A five-conductor busway sample needs its protective earth conductor, 200 a year. It lies at the edge of a tightly pressed stack, between phase C and an earthed aluminium web whose contact face is tinned.

Datum: x = 0 on the face of phase C's insulation, positive toward the web; y = 0 at mid-length. Both ends are alike.

- Phase C is straight to y = 172 mm, then steps outward, and is straight again from 208 mm. Its copper there ends at x = 9.5 mm.
- The tip enters a joint that takes blades 50.8 mm deep, ending at y = 275 mm, with 11 mm clear from phase C's copper. An earthed guard stands at x = 26 mm.
- Cross-section at least half of a 152 mm² phase.
- The web covers y = ±157 mm and must touch the conductor electrically. Two 8.5 mm holes in it, at y = ±50 mm and mid-height, admit fasteners pulling 2.5 kN each.
- Phase C's insulation is only 0.5 mm thick and must not be pierced or dented.

Copper flat bar, 2 x 50.8 mm, gives 101 mm², two thirds of a phase. It is cut to length and bent, then tinned so that the contact with the aluminium web and the joint stays sound.

The tip's inner face must stand at 9.5 + 11 = 20.5 mm, so each end steps out by 20.5 mm. Placing the step between y = 172 and 208 mm, beside phase C's own step, opens the gap steadily. The bends are about 30 degrees at 8 mm centreline radius, four times the thickness. The outer face ends at 22.5 mm, 3.5 mm short of the guard.

There is no hole anywhere. A bolt head or a hole's edge would bear on phase C's insulation, so the fasteners are to be welded to the outer face, before the tinning.

The long edges are rounded to 0.8 mm. Each tip is bevelled 0.5 mm on both faces at 15 degrees, which leads it into the joint.

The part in CadQuery (millimetres):

```python
"""Earth bar. Bare all along; the face on phase C is unbroken. Drawn without the two studs welded to its outer face, which draw it onto the tinned web.

Here x = 0 is the middle of the bar's thickness at mid-length, 1 mm outside the face of phase C's insulation.
"""

import math
import cadquery as cq

BAR_T, PE_T = 3, 2
BAR_H, BAR_EDGE_R = 50.8, 0.8  # gives a 3 mm phase bar 152 mm2 for 400 A, and this bar 101 mm2
LEAD_IN, LEAD_ANGLE = 0.5, 15  # bevel on both faces of each tip
SLEEVE_T = 0.3
FILM_T = 0.2
ROOT_Y = 172
KNEE_Y = 208
TIP_Y = 275
BAR_BEND_R = 8
TIP_GAP = 11  # between all tips, for the joint pack's equal spacers
STACK_PITCH = BAR_T + 2 * (SLEEVE_T + FILM_T)
FAN = BAR_T + TIP_GAP - STACK_PITCH  # each live bar steps out this much further than its neighbour
PE_FAN = FAN + TIP_GAP - SLEEVE_T - FILM_T


def bar_path(offset, end):
    """The middle line of a bar whose ends step aside by offset."""
    half = [(0, ROOT_Y), (offset, KNEE_Y), (offset, end)]
    return [(x, -y) for x, y in reversed(half)] + half


def along_bar(thickness, offset, end):
    path = cq.Wire.makePolygon([cq.Vector(x, y, 0) for x, y in bar_path(offset, end)]).fillet(BAR_BEND_R)
    section = cq.Sketch().rect(thickness, BAR_H).vertices().fillet(BAR_EDGE_R)
    return cq.Workplane("XZ", origin=(offset, -end, 0)).placeSketch(section).sweep(path)


thickness = PE_T
offset = PE_FAN

face = thickness / 2
bevels = (
    cq.Workplane("XY", origin=(offset, 0, 0))
    .polyline([(face, TIP_Y), (face - LEAD_IN, TIP_Y), (face, TIP_Y - LEAD_IN / math.tan(math.radians(LEAD_ANGLE)))])
    .close()
    .extrude(BAR_H, both=True)
    .mirror("YZ", (offset, 0, 0), union=True)
    .mirror("XZ", (0, 0, 0), union=True)
)

result = along_bar(thickness, offset, TIP_Y).cut(bevels)
```
